A spring opens the jaws of our locking pliers and keeps the linkage seated on its setting screw. It pulls between the moving jaw and the frame.

At the jaw it hooks through a 3.2 mm hole in a web 3.6 mm thick. At the frame it hooks over a tab 3 mm wide and 2 mm thick. Measured over the hooks, it has to span 74.3 mm with the jaws shut, 57.5 mm locked at the widest setting and about 54 mm fully open. It must still pull at least 3 N there, or it could drop off.

It runs between cheeks 7 mm apart. For the first 9 mm from the jaw's hole, the jaw's own 6.8 mm plate gets in the way of anything wide. The tool is stored shut, in damp toolboxes. 200,000 a year.

The span changes by 20 mm and the pull must never vanish, so the spring has to be soft and already stretched when the jaws are fully open. I use 0.8 mm spring steel wire, zinc plated, in 29 coils of 6.4 mm outside diameter. That clears the cheeks by 0.3 mm a side.

The rate is 0.82 N/mm and the free length 49.9 mm. Fully open, about 4 mm of stretch gives a little over 3 N. Shut, 24.4 mm gives 20 N and a corrected coil stress near 680 MPa, before initial tension.

At the jaw end a straight leg of 15.3 mm keeps the coils well behind the jaw's plate. Both legs leave the rim of the coils in an easy bend 2.2 mm long instead of a kink, where the wire would break. The hooks are half circles, 4.8 mm inside, with short straight ends. The shape drawn is the fitted one, with the coils open at 1.64 mm pitch.

The part in CadQuery (millimetres):

```python
"""Spring. Rear hook first. Both legs leave the rim of the coils in an easy bend."""

import math
import cadquery as cq

WIRE, SPRING_D, COILS, COIL_PITCH = 0.8, 6.4, 29, 1.64
COIL_R = (SPRING_D - WIRE) / 2
LEG_L, HOOK_L, HOOK_END, LEG_BEND = 15.3, 0.6, 1, 2.2  # wire from the coils to the front hook, to the rear one, past each, and in each bend
coils = COILS
leg = LEG_L

rear, high = SPRING_D / 2, coils * COIL_PITCH
front, run_in = rear + HOOK_L + 2 * LEG_BEND + high + leg, LEG_BEND / (2 * math.pi * COIL_R * coils)

# The bends take a little off both ends of the helix; the rest is wound in equal pieces
turn = 1 - 2 * run_in
coil = []
for k in range(coils):
    start = coils * run_in + k * turn
    center = cq.Vector(0, 0, rear + HOOK_L + LEG_BEND + start * COIL_PITCH)
    piece = cq.Wire.makeHelix(COIL_PITCH, turn * COIL_PITCH, COIL_R, center=center)
    coil.append(piece.rotate(cq.Vector(0, 0, 0), cq.Vector(0, 0, 1), 360 * start).Edges()[0])

rear_hook = (
    cq.Workplane("XZ")
    .moveTo(-COIL_R, rear + HOOK_END)
    .lineTo(-COIL_R, rear)
    .threePointArc((0, rear - COIL_R), (COIL_R, rear))
    .lineTo(COIL_R, rear + HOOK_L)
    .wire()
    .val()
)
front_hook = (
    cq.Workplane("XZ")
    .moveTo(COIL_R, front - leg)
    .lineTo(COIL_R, front)
    .threePointArc((0, front + COIL_R), (-COIL_R, front))
    .lineTo(-COIL_R, front - HOOK_END)
    .wire()
    .val()
)

up = cq.Vector(0, 0, 1)
rear_bend = cq.Edge.makeSpline(
    [cq.Vector(COIL_R, 0, rear + HOOK_L), coil[0].positionAt(0)],
    tangents=[up, coil[0].tangentAt(0)],
)
front_bend = cq.Edge.makeSpline(
    [coil[-1].positionAt(1), cq.Vector(COIL_R, 0, front - leg)],
    tangents=[coil[-1].tangentAt(1), up],
)

path = cq.Wire.assembleEdges(
    [*rear_hook.Edges(), rear_bend, *coil, front_bend, *front_hook.Edges()]
)

result = (
    cq.Workplane("XY", origin=(-COIL_R, 0, rear + HOOK_END))
    .circle(WIRE / 2)
    .sweep(cq.Workplane(obj=path), transition="transformed", clean=False)
)
```
